- Ends the outward stroke of an air cylinder softly: 0.65 J per stop, plus up to 804 N of air thrust.
- Datum: the piston's front face, z = 0, 31.4 mm across. The bumper travels with it.
- The rod passes through the middle. It is 11.92 mm across up to z = 1.5, has an 11 mm groove from z = 1.5 to 2.8, then is 11.92 mm again, under 0.02 mm of chrome.
- At the stop, the flat end of the cover stands at z = 4. It offers metal between 17 and 31 mm diameter.
- The tube around it has a 32 mm bore.
- Air must reach the whole piston face from the cover's central hole as soon as the stroke reverses.
- Grease, dry air, -10 to 70 °C.
- It goes on over the rod's piston end before the piston. 20,000 a year.

The bumper has to give, recover and last in grease, so it is TPU, injection moulded and parted at its flat back.

It is 4 mm thick, which sets the end of the stroke. The striking ring runs from 22 to about 29.4 mm diameter, well inside the cover's flat. Less the channels it has about 237 mm², so 804 N of steady thrust presses it with 3.4 MPa. The outside is 29.5 mm, which leaves 1.25 mm all round for the rubber to bulge before it meets the tube.

Four channels, 4 mm wide and 1.2 mm deep, cross the ring and lead air out to the piston's rim. Their floor is level with the 2.8 mm web inside the ring.

The bore is stepped: 12 mm for the first 1.5 mm, then 11 mm. It snaps over the rod's collar into the groove, so no extra fastener is needed.

The model, in CadQuery:

```python
"""Front bumper."""

import math
import cadquery as cq

STROKE = 50
TRAVEL = STROKE + 0.6  # the stroke is held to +1.4/0, and the pieces' lengths stray by 0.45 together
BODY_L = 64 + STROKE
COVER_L = 15
SPIGOT_Z = COVER_L + 7
PISTON_L = 11.4
BUMPER_T = (BODY_L - 2 * SPIGOT_Z - TRAVEL - PISTON_L) / 2
BUMPER_D = 29.5
BUMPER_RECESS_D = 22
BUMPER_DRAFT = 1
BUMPER_CHANNELS = 4  # they lead the air to the whole piston at the end of the stroke
BUMPER_CHANNEL_W = 4
BUMPER_CHANNEL_DEPTH = 1.2
FRONT_WEB_T = BUMPER_T - BUMPER_CHANNEL_DEPTH
ROD_D = 12
ROD_COLLAR_L = 1.5
ROD_GROOVE_D = 11  # holds the front bumper


def half_section(*corners):
    """The half section of a round piece about z, from its corners as (diameter, z)."""
    return cq.Workplane("XZ").polyline([(d / 2, z) for d, z in corners]).close()


def bumper_body(web_t):
    """A striking ring with air channels, round a thinner web."""
    lean = 2 * math.tan(math.radians(BUMPER_DRAFT))
    ring = half_section(
        (0, 0), (BUMPER_D, 0), (BUMPER_D - lean * BUMPER_T, BUMPER_T),
        (BUMPER_RECESS_D + lean * (BUMPER_T - web_t), BUMPER_T), (BUMPER_RECESS_D, web_t), (0, web_t),
    ).revolve(360, (0, 0, 0), (0, 1, 0))
    channels = (
        cq.Workplane("XY", origin=(0, 0, BUMPER_T))
        .polarArray(BUMPER_RECESS_D / 2, 0, 360, BUMPER_CHANNELS)
        .rect(BUMPER_RECESS_D / 2, BUMPER_CHANNEL_W)
        .extrude(-BUMPER_CHANNEL_DEPTH)
    )
    return ring.cut(channels)


# Its stepped bore snaps over the rod's collar
bumper = (
    bumper_body(FRONT_WEB_T)
    .faces("<Z").workplane(origin=(0, 0, 0))
    .cboreHole(ROD_GROOVE_D, ROD_D, ROD_COLLAR_L)
)

result = bumper
```
